The head of a toy dog turns on a yoke that lies on a sheet-steel deck. This part is the yoke's pivot, and it alone keeps the head on the body. We need 60,000 a year.

Heights from the deck's upper face:
- Yoke: 0 to 0.8 mm, with a 5.2 mm hole. It turns 24° each way, twice a second.
- A plain M5 washer on the yoke: 0.8 to 1.8 mm, bore 5.3 mm, 10 mm across.
- The head's bracket swings down to 3.2 mm above the deck, so everything must stay below that.
- Deck: 0.5 mm thick, with a 4.1 mm hole. A penny washer lies under it, 1.2 mm thick, bore 4.3 mm, 16 mm across.

When a child presses the nose down with 20 N, 100 mm ahead of the pivot, the head levers on the frame's front edge, 12 mm ahead of the pivot, and the yoke pulls straight up with about 150 N.

The pivot must turn freely yet hold 150 N under a low ceiling. A screw could work loose as the yoke swings, so this is a shoulder rivet, headed from C10C wire.

- **Shoulder:** 5 mm across and 2 mm long. Yoke and washer take 1.8 mm, which leaves 0.2 mm of play however hard the tail is set.
- **Head:** 8 mm across, to bear on the washer, and 0.8 mm high. Its top is at 2.8 mm, 0.4 mm below the bracket.
- **Tail:** 4 mm, through deck and penny washer, a grip of 1.7 mm. It is set to 6 mm across and 0.4 mm high, so the pull goes into the washer and not into the thin deck.

The pull gives 150 / (π x 4²/4) = 12 MPa in the tail, and 150 / (π x 4 x 0.4) = 30 MPa of shear in its set rim.

The part in CadQuery (millimetres):

```python
"""Neck rivet."""

import cadquery as cq

FRAME_T = 0.5
RIVET_HEAD_H = 0.8
UPSET, UPSET_H = 1.5, 0.4  # a set tail is this many diameters wide, and this high
POST_D = 5
POST_HEAD = 8
POST_SHOULDER = 2
NECK_TAIL = 4
BACKING_T = 1.2

# A shoulder rivet whose shoulder stands on z = 0; its tail passes the sheet below and is upset.
result = (
    cq.Workplane("XY")
    .circle(POST_D / 2)
    .extrude(POST_SHOULDER)
    .faces(">Z")
    .workplane()
    .circle(POST_HEAD / 2)
    .extrude(RIVET_HEAD_H)
    .faces("<Z")
    .workplane()
    .circle(NECK_TAIL / 2)
    .extrude(FRAME_T + BACKING_T)
    .faces("<Z")
    .workplane()
    .circle(UPSET * NECK_TAIL / 2)
    .extrude(UPSET_H)
    .faces(">Z")
    .edges()
    .fillet(0.4)
    .faces("<Z")
    .edges()
    .fillet(0.15)
)
```
